This cover closes the mechanism and arc chambers of a 600 V three-pole breaker, 1,500 a year, with poles 38.1 mm apart and parts near 110 °C. From the line end, centreline and back, it meets the base at 76 mm height, 219.5 × 114.3 mm, on 4.2 mm screws at 29.5 and 224 mm, 19.05 mm off centre, the second pair shared with a lug cover; M6 terminal screws at 16.5 mm, on copper 20.8 mm up, and M5 mounting screws at 15 mm, 19.05 mm off centre, need a key from the front, shut off from arc gas. A toggle, shield radius 57 mm, neck 14 × 18 mm, turns about (120, 50) from 15° line-ward to 13° load-ward; frames reach 92 mm up; a 6 mm trip bar turns at (192, 76); 8 mm dial stems stand at 211 mm; screws 89 mm up, 8.3 mm beside each pole, are set from the load end; and the middle arm, rising at 20°, must stop 64 mm up at 68 mm. The cover also shuts the base's slots above a 12 mm crossbar at (134, 33.3), 12.3 mm wide there and 13.2 mm at the joint, and the 26.5 mm wide mouths toward the load lugs, above copper 20.8 mm up.

Arc, heat and 600 V call for a thermoset, so the cover is compression moulded in BMC, with draft on its walls and rounded inside corners. The roof is 4 mm thick over the arc chambers and 5.5 mm over the mechanism, its underside 99 mm up, above the frames; over the toggle's dome it thins to 2.3 mm.

- **Toggle:** a dome of 57.7 mm radius clears the shield by 0.7 mm, and a 54 × 20 mm slot passes the neck.
- **Terminal screws:** a sleeve round each access hole runs down to 0.3 mm above the copper. It keeps gas from the screw and the front.
- **Mounting screws:** their access holes, 11.5 mm at the front, are 10.6 mm wide at the joint, where the base's wall between two terminal chambers is only 11.6 mm. That leaves a 0.5 mm land on each side against the arc gas, and still passes the 10 mm washers. Holes of 13 mm at the front would be 12.1 mm wide at the joint, open 0.2 mm into the chamber on either side and let arc gas through to the front.
- **Arm stop:** an 8 mm wide post in each pole ends in a face sloped at 20°, so the arm lands flat.
- **Dials:** thick bosses guide the stems from 98 down to 85 mm, and five ticks mark each setting.
- **Load end:** a 3 mm ledge runs under the lug cover and takes the shared screws.
- **Setting holes:** these 3 mm holes run across the mould's opening direction, so they are drilled afterwards. The lug cover hides them.

The model, in FreeCAD:

```python
"""Breaker cover."""

import FreeCAD as App
import Part
from FreeCAD import Vector
from math import cos, radians, sin, tan

COPPER = 4.76
DRAFT = 0.5
SIDES = (1, -1)
LENGTH = 490
CASE_W = 114.3
CASE_H = 103
PITCH, SPLIT, SEAM, BAND, SLOT = 38.1, 76, 219.5, (73, 176), (93, 147)
POLES, BETWEEN = (PITCH, 0, -PITCH), (PITCH / 2, -PITCH / 2)
LINE_X = 16.5
MOUNT_XS = (15, 238.5)
COVER_XS = (29.5, 224)
COVER_HOLE = 4.6
DIAL_X = 211
CONTACT_X = 66
FLOOR = 16
CEILING = 99
LEDGE = 3
DIAL_SEAT = 98
DIAL_BOSS = 85
ROOT = 2
STRAP_TOP = FLOOR + COPPER
SLEEVE_END = STRAP_TOP + 0.3


def swung(point, about, angle):
    """A point (x, z) turned about another; a positive angle takes what is above toward the line end."""
    x, z, a = point[0] - about[0], point[1] - about[1], radians(angle)
    return about[0] + x * cos(a) - z * sin(a), about[1] + x * sin(a) + z * cos(a)


def reach(pivot, arm, angle=0):
    """The end of an arm (x, z) that has turned about its pivot."""
    return swung((pivot[0] + arm[0], pivot[1] + arm[1]), pivot, angle)


CROSSBAR = (134, 33.3)
CRANK = 20
OPENING = 20
ARM_STOP = (64, 71.5)
ARM_H = 13
LEVER = (120, 50)
SHIELD_R = 54
DOME_R = SHIELD_R + 3.7
ARM_PIN = reach(CROSSBAR, (-CRANK, 0), -OPENING)
TRIP_BAR = (192, SPLIT)
CALIBRATION_Y = 8.3
CALIBRATION_Z = 89
DIAL_STEM = 8


def block(xs, ys, z0, z1, taper=0):
    """A rectangle at z0, drawn to z1."""
    a, b, h = abs(xs[1] - xs[0]) / 2, abs(ys[1] - ys[0]) / 2, abs(z1 - z0)
    inset = h * tan(radians(taper))
    solid = Part.makeWedge(-a, 0, -b, inset - b, inset - a, a, h, b, b - inset, a - inset)
    solid.rotate(Vector(0, 0, 0), Vector(1, 0, 0), 90 if z1 > z0 else -90)
    solid.translate(Vector(sum(xs) / 2, sum(ys) / 2, z0))
    return solid


def hollow(xs, ys, z0, z1, r, taper=DRAFT):
    """The solid to take out for a moulded room that is open at z0, with its inside corners rounded."""
    room = block(xs, ys, z0, z1, taper)
    return room.makeFillet(r, [edge for edge in room.Edges if abs(edge.CenterOfMass.z - z0) > r])


def span(middle, size):
    return middle - size / 2, middle + size / 2


def rounds(points, d, z0, z1, taper=0):
    """Circles at z0, drawn to z1."""
    r, h, way = d / 2, abs(z1 - z0), Vector(0, 0, z1 - z0)
    if taper:
        end = r - h * tan(radians(taper))
        return [Part.makeCone(r, end, h, Vector(x, y, z0), way) for x, y in points]
    return [Part.makeCylinder(r, h, Vector(x, y, z0), way) for x, y in points]


def holes(points, d):
    return rounds(points, d, -LENGTH, LENGTH)


def profile(outline, t):
    """An outline (x, z), t thick about the XZ plane."""
    points = [Vector(x, -t / 2, z) for x, z in outline]
    return Part.Face(Part.makePolygon(points + points[:1])).extrude(Vector(0, t, 0))


def grid(xs, ys):
    return [(x, y) for x in xs for y in ys]


def rounded_rectangle(xs, ys, z, r):
    """A closed wire at z, with corners of radius r."""
    centres = (
        (xs[1] - r, ys[1] - r),
        (xs[0] + r, ys[1] - r),
        (xs[0] + r, ys[0] + r),
        (xs[1] - r, ys[0] + r),
    )
    arcs = [
        Part.makeCircle(r, Vector(x, y, z), Vector(0, 0, 1), 90 * i, 90 * i + 90)
        for i, (x, y) in enumerate(centres)
    ]
    edges = []
    for arc, following in zip(arcs, arcs[1:] + arcs[:1]):
        edges += [arc, Part.makeLine(arc.Vertexes[-1].Point, following.Vertexes[0].Point)]
    return Part.Wire(edges)


def chamfered_rectangle(x, length, width, z, corner):
    """A closed wire at z about (x, 0), with its corners cut off."""
    a, b, c = length / 2, width / 2, corner
    outline = (
        (a, c - b), (a, b - c), (a - c, b), (c - a, b),
        (-a, b - c), (-a, c - b), (c - a, -b), (a - c, -b),
    )
    points = [Vector(x + u, v, z) for u, v in outline]
    return Part.makePolygon(points + points[:1])


def case_wall(xs, z):
    """The case's outside from the split to z, with a groove where a separate line shield would join"""
    ys, r = span(0, CASE_W), 1.5
    inset = abs(z - SPLIT) * tan(radians(DRAFT))
    start = rounded_rectangle(xs, ys, SPLIT, r)
    end = rounded_rectangle((xs[0] + inset, xs[1] - inset), (ys[0] + inset, ys[1] - inset), z, r - inset)
    wall = Part.makeLoft([start, end], True, True)
    width = 2.4 if z < SPLIT else 1.6
    return wall.cut([block(span(13, width), span(s * (CASE_W / 2 + 1), 4.4), z, SPLIT, DRAFT) for s in SIDES])


def mechanism_rooms(z):
    rooms = [hollow((81, 178), ys, SPLIT, z, ROOT) for ys in ((-21.5, 21.5), (25.5, 53.5), (-53.5, -25.5))]
    bar = Part.makeCylinder(6.3 / 2, 107, Vector(TRIP_BAR[0], -53.5, TRIP_BAR[1]), Vector(0, 1, 0))
    return rooms, bar


def access_holes(terminal, mount, screw):
    return (
        rounds(grid([terminal], POLES), 18, CASE_H, STRAP_TOP, 1)
        + rounds(grid([mount], BETWEEN), 11.5, CASE_H, SPLIT, 1)  # ends within the base's 11.6 wall, clear of the arc gas
        + rounds(grid([screw], BETWEEN), 9.5, CASE_H, SPLIT + 2 * LEDGE, 1)
        + holes(grid([screw], BETWEEN), COVER_HOLE)
    )


drilled = True

middle, band = sum(BAND) / 2, CASE_H + 1.5
cover = case_wall((0, SEAM), CASE_H)
cover = cover.cut(rounds(grid([COVER_XS[1]], BETWEEN), 14, CASE_H, SPLIT + LEDGE, DRAFT))
cover = cover.fuse(block((SEAM - 1, SEAM + 10), span(0, 100), SPLIT, SPLIT + LEDGE, DRAFT))  # under the lug cover
cover = cover.removeSplitter()
cover = cover.cut(rounds(grid([COVER_XS[1]], BETWEEN), COVER_HOLE, SPLIT + LEDGE, SPLIT, DRAFT))  # for the lug cover's screws
cover = cover.fuse(block(BAND, span(0, CASE_W - 0.6), CASE_H, band, 15)).removeSplitter()

ribs = []  # ribbed fields
for y in range(27, 54, 2):
    for s in SIDES:
        ribs.append(block(span(middle, 94 - 2 * max(0, abs(y - 40) - 7)), span(s * y, 1), band, band - 0.3))
cover = cover.cut(ribs)

for length, width, corner, z0, z1 in ((97, 49, 7, band, 110), (86, 34, 4, 110, 111.5)):  # escutcheon
    inset = (z1 - z0) * tan(radians(20))
    start = chamfered_rectangle(middle, length, width, z0, corner)
    end = chamfered_rectangle(middle, length - 2 * inset, width - 2 * inset, z1, corner - inset * (2 - 2 ** 0.5))
    cover = cover.fuse(Part.makeLoft([start, end], True, True)).removeSplitter()
# pads for ON and OFF
cover = cover.fuse([block(span(x, 9), span(0, 21), 111.5, 112.1, 20) for x in span(middle, 73)]).removeSplitter()
cover = cover.cut(block((BAND[1] + 0.5, 200), (-32, 32), CASE_H, CASE_H - 0.5, 5))  # recess for the rating label

rooms, bar = mechanism_rooms(CEILING)
cover = cover.cut(rooms).cut(bar)

# the dome follows the toggle's shield
pivot = Vector(LEVER[0], 0, LEVER[1])
points = [pivot + Vector(x, y, 0) for x, y in ((40, -20), (DOME_R, -19), (DOME_R, 19), (40, 20))]
dome = Part.Face(Part.makePolygon(points + points[:1]))
dome.rotate(pivot, Vector(0, 1, 0), -125)
cover = cover.cut(dome.revolve(pivot, Vector(0, 1, 0), 70))

# sleeves shut the arc gas off from the screws and the front
cover = cover.fuse(rounds(grid([LINE_X], POLES), 20.4, SPLIT, SLEEVE_END, 1)).removeSplitter()
for xs, width in (((28, 34), 22), ((38, ARM_STOP[0]), 26.5), ((ARM_STOP[1], 217.9), 26.5)):
    cover = cover.cut([hollow(xs, span(y, width), SPLIT, CEILING, ROOT) for y in POLES])
for y in POLES:
    cover = cover.fuse(block((DIAL_X - 9, 218.5), span(y, 18), CEILING, DIAL_SEAT - 3, 1)).removeSplitter()
    cover = cover.fuse(block((DIAL_X - 6.5, 218.5), span(y, 13), CEILING, DIAL_BOSS, 1)).removeSplitter()
    cover = cover.fuse(block((218, 222), span(y, 25), SPLIT, STRAP_TOP + 1, DRAFT)).removeSplitter()  # barrier before the lug
    cover = cover.fuse(block(ARM_STOP, span(y, 8), SPLIT, 60, DRAFT)).removeSplitter()  # a post on the arc chamber's wall stops the arm
arm_top = [reach(ARM_PIN, corner, -OPENING) for corner in ((0, 0), (0, ARM_H / 2), (-70, ARM_H / 2), (-70, 0))]
cover = cover.cut(profile(arm_top, CASE_W))
for s in SIDES:  # tongues that shut the crossbar's slots
    tongue = block(span(CROSSBAR[0], 12.4), span(s * 23.2, 3.2), SPLIT, CROSSBAR[1] + 6.3, DRAFT)
    cover = cover.fuse(tongue).removeSplitter()
cover = cover.cut(block(SLOT, span(0, 20), 111.5, CEILING, 1))
cover = cover.cut(access_holes(LINE_X, MOUNT_XS[0], COVER_XS[0]))
cover = cover.cut(rounds(grid([CONTACT_X], POLES), 4.5, CASE_H, CASE_H - 2.5, 1))
cover = cover.cut(rounds(grid([DIAL_X], POLES), 13, CASE_H, DIAL_SEAT, 1))

ticks = []  # the dials' ticks, from low to high
for y in POLES:
    for angle in range(180, 361, 45):
        tick = block(span(7, 2), span(0, 0.7), CASE_H, CASE_H - 0.3)
        tick.rotate(Vector(0, 0, 0), Vector(0, 0, 1), angle)
        tick.translate(Vector(DIAL_X, y, 0))
        ticks.append(tick)
cover = cover.cut(ticks)
cover = cover.cut(rounds(grid([DIAL_X], POLES), DIAL_STEM + 0.3, DIAL_SEAT, DIAL_BOSS, DRAFT))
if drilled:  # for the calibration key; the lug cover shuts them
    cover = cover.cut([
        Part.makeCylinder(1.5, 3, Vector(SEAM - 3, y + CALIBRATION_Y, CALIBRATION_Z), Vector(1, 0, 0))
        for y in POLES
    ])

result = cover.removeSplitter()
Part.show(result)
```
